This is one of two upright plates that join a manipulator's wrist pivot to the link that keeps the wrist level. With the pivot as datum, a 110 mm hub passes through at the origin, and a 90 mm boss for the link sits 305 mm away, 70 degrees above level forward. A 20 mm cross wall meets the inner face from 105 to 125 mm ahead, between heights -90 and 200 mm. Ahead of it a 20 mm nose plate, which carries the wrist, is welded flat against the inner face, from height -90 up to 175 mm at the wall and sloping down forward. On one plate, two cylinder lugs stand on the outer face from 90 to 172 mm ahead, at heights 74 to 94 and 156 to 176 mm. Behind, a corner of the forearm comes to 50 mm back and 149 mm up. The link pulls the pair with 65 kN; 24 plates a year.

The link's pull lies in the plate's plane, and the cross wall and the nose plate back the plate where the lugs stand, so a flat S355 profile does the job, with both holes cut by the same laser run. They are 0.3 mm over the hub's and boss's size, and the bores are finished after welding.

I use 25 mm plate. At the upper eye, 136 mm across with a 90.3 mm hole, each plate carries 32.5 kN on 45.7 × 25 mm: 28 MPa. The pull comes with every lift, so low stress at the welds is welcome.

The outline is 90 mm in radius round the pivot and runs forward to take the whole cross wall. In front it swells to 177 to 182 mm at the lower lug and about 195 mm at the upper, so that both are fully seated. For the weld at their front ends that leaves over 20 mm at the upper lug, but only 5 to 10 mm at the lower, which takes no more than a small fillet. The back is hollowed with a 260 mm radius, which leaves 26 mm to the forearm's corner. A straight back would leave only about 16.

The part in build123d (millimetres):

```python
"""Knuckle side, drawn lying flat: from the wrist pivot, x runs forward and y up."""

import math
from build123d import *

def polar(r, angle, origin=(0, 0)):
    return origin[0] + r * math.cos(math.radians(angle)), origin[1] + r * math.sin(math.radians(angle))


def heading(a, b):
    return math.degrees(math.atan2(b[1] - a[1], b[0] - a[0]))


UPPER_LEVER = (305, 70)
WELD_GAP = 0.3
MAIN_HUB_D = 110
FORK_BOSS_D = 90
FORK_T = 25
KNUCKLE_R, KNUCKLE_EYE, KNUCKLE_FRONT = 90, 68, [(135, -90, 0), (178, 160, 20)]


def belt(*circles):
    """The outline that runs counter-clockwise round circles (x, y, r); r = 0 is a corner, r < 0 a hollow."""
    ways = [heading(a, b) + math.degrees(math.asin((a[2] - b[2]) / math.dist(a[:2], b[:2]))) for a, b in zip(circles, circles[1:] + circles[:1])]
    with BuildSketch() as sketch:
        with BuildLine():
            for k, (here, after) in enumerate(zip(circles, circles[1:] + circles[:1])):
                sweep = (ways[k] - ways[k - 1]) % 360 - 360 * (here[2] < 0)
                if here[2]:
                    ThreePointArc(*(polar(here[2], ways[k - 1] - 90 + sweep * share, here) for share in (0, 0.5, 1)))
                Line(polar(here[2], ways[k] - 90, here), polar(after[2], ways[k] - 90, after))
        make_face()
    return sketch.sketch


def drill(d, *places):
    with Locations(*places):
        Hole(d / 2)


def seat(d, *places):
    """Holes for bosses and tubes that are welded in."""
    drill(d + WELD_GAP, *places)


UPPER_EYE = polar(*UPPER_LEVER)

with BuildPart() as part:
    extrude(belt((0, 0, KNUCKLE_R), *KNUCKLE_FRONT, (*UPPER_EYE, KNUCKLE_EYE), (-268, 232, -260)), FORK_T)
    seat(MAIN_HUB_D, (0, 0))
    seat(FORK_BOSS_D, UPPER_EYE)

result = part.part
```
